This gear drives one rotor of a mini quadcopter from a motor lying at right angles to it. Heights are from the motor's axis, which crosses the rotor's axis; mm.
- Pinion: nylon, 10 teeth, module 0.3, 20°, profile shift 0.3, tip radius 1.86, root radius 1.185. It spans 4.3 to 8.1 from the rotor axis, above this gear. Ratio 4.6 to 1, backlash 0.1.
- Rotor shaft: knurled end 1.8 across, tip at -4.9, pressed in from above without a gauge.
- A bronze bush flange, 5 across, faces down at -0.9. Rotor thrust, 0.51 N, pulls this gear up against it.
- Torque up to 6.4 N mm at 7,500 rpm, lightly greased.
- Room: 8.2 radius down to -3.7; below that only a well 4.8 across, to -8.
- 2,000,000 a year.

Ten pinion teeth at 4.6 to 1 ask for 46 here. I mould the gear in acetal, which slides well on both the nylon pinion and the bronze flange.

On a crown gear the rolling radius changes along the tooth, so each section is the rack that the pinion rolls on there. The flank leans about 15° at 6.7 mm radius and 34° at 7.8 mm. There the tooth's top is less than 0.1 mm wide, so the teeth end at that radius. At the 6.9 mm pitch radius the load is 6.4 / 6.9 = 0.93 N.

A 4.2 mm hub reaches up to the bush, with 0.02 mm left for grease. Thrust closes that gap and sets the depth of mesh. The bore is 1.75 mm for the 1.8 mm shaft and blind, so pressing ends when the shaft bottoms. The web is 0.9 mm thick with five holes, and the hub's closed end takes the gate, so the rim fills evenly.

CAD program (FreeCAD, mm):

```python
"""Crown gear."""

import math
import FreeCAD as App
import Part
from FreeCAD import Vector

GRIP = 0.05  # moulded press fits, on the diameter
TOWER_LOW = -0.4
MODULE, PINION_TEETH, CROWN_TEETH, PRESSURE, SHIFT, BACKLASH = 0.3, 10, 46, 20, 0.3, 0.1
CROWN_RADII, CROWN_TIP, CROWN_ROOT, CROWN_WEB = (6.7, 7.2, 7.8), -1.33, -2, 0.9
CROWN_HUB_D, CROWN_HUB_LOW = 4.2, -5.7
BUSH_FLANGE = 0.5
THRUST_GAP = 0.02
SHAFT_END_D = 1.8
SHAFT_LOW = -4.9
RATIO = CROWN_TEETH / PINION_TEETH
CROWN_HUB_TOP = TOWER_LOW - BUSH_FLANGE - THRUST_GAP


def bore(d, mouth, end, lead=0.3):
    """A hole with a lead-in at its mouth."""
    hole = Part.makeCylinder(d / 2, mouth - lead - end, Vector(0, 0, end))
    lead_in = Part.makeCone(d / 2, d / 2 + lead + 0.1, lead + 0.1, Vector(0, 0, mouth - lead))
    return hole.fuse(lead_in)


def involute(angle):
    return math.tan(angle) - angle


def pinion_half_angle(r):
    """Half the angle that a pinion tooth covers at the radius r."""
    pitch_r, pressure = MODULE * PINION_TEETH / 2, math.radians(PRESSURE)
    at_pitch = MODULE * (math.pi / 2 + 2 * SHIFT * math.tan(pressure)) / (2 * pitch_r)
    return at_pitch + involute(pressure) - involute(math.acos(min(1, pitch_r * math.cos(pressure) / r)))


def crown_tooth():
    """A crown tooth: at each radius it is the rack that the pinion rolls on there."""
    sections = []
    for radius in CROWN_RADII:
        rolling = radius / RATIO
        slope = math.tan(math.acos(MODULE * PINION_TEETH / 2 * math.cos(math.radians(PRESSURE)) / rolling))
        half = lambda z: rolling * (math.pi / PINION_TEETH - pinion_half_angle(rolling)) - BACKLASH / 2 - (z + rolling) * slope
        foot = CROWN_ROOT - 0.02
        points = [
            Vector(radius, -half(foot), foot),
            Vector(radius, half(foot), foot),
            Vector(radius, half(CROWN_TIP), CROWN_TIP),
            Vector(radius, -half(CROWN_TIP), CROWN_TIP),
        ]
        sections.append(Part.makePolygon(points + points[:1]))
    return Part.makeLoft(sections, True, True)


def make_crown_gear():
    rim, low = CROWN_RADII[-1] + 0.1, CROWN_ROOT - CROWN_WEB
    centre, up = Vector(0, 0, 0), Vector(0, 0, 1)
    hub = Part.makeCylinder(CROWN_HUB_D / 2, CROWN_HUB_TOP - CROWN_HUB_LOW, Vector(0, 0, CROWN_HUB_LOW))
    web = Part.makeCylinder(rim, CROWN_WEB, Vector(0, 0, low))
    gear = hub.fuse(web).removeSplitter()

    tooth = crown_tooth()
    teeth = [tooth.rotated(centre, up, i * 360 / CROWN_TEETH) for i in range(CROWN_TEETH)]
    gear = gear.multiFuse(teeth).removeSplitter()

    hole = Part.makeCylinder(1.2, CROWN_WEB + 2, Vector(4.3, 0, low - 1))
    for i in range(5):
        gear = gear.cut(hole.rotated(centre, up, i * 360 / 5))
    return gear.cut(bore(SHAFT_END_D - GRIP, CROWN_HUB_TOP, SHAFT_LOW, 0.2))


result = make_crown_gear()
Part.show(result)
```
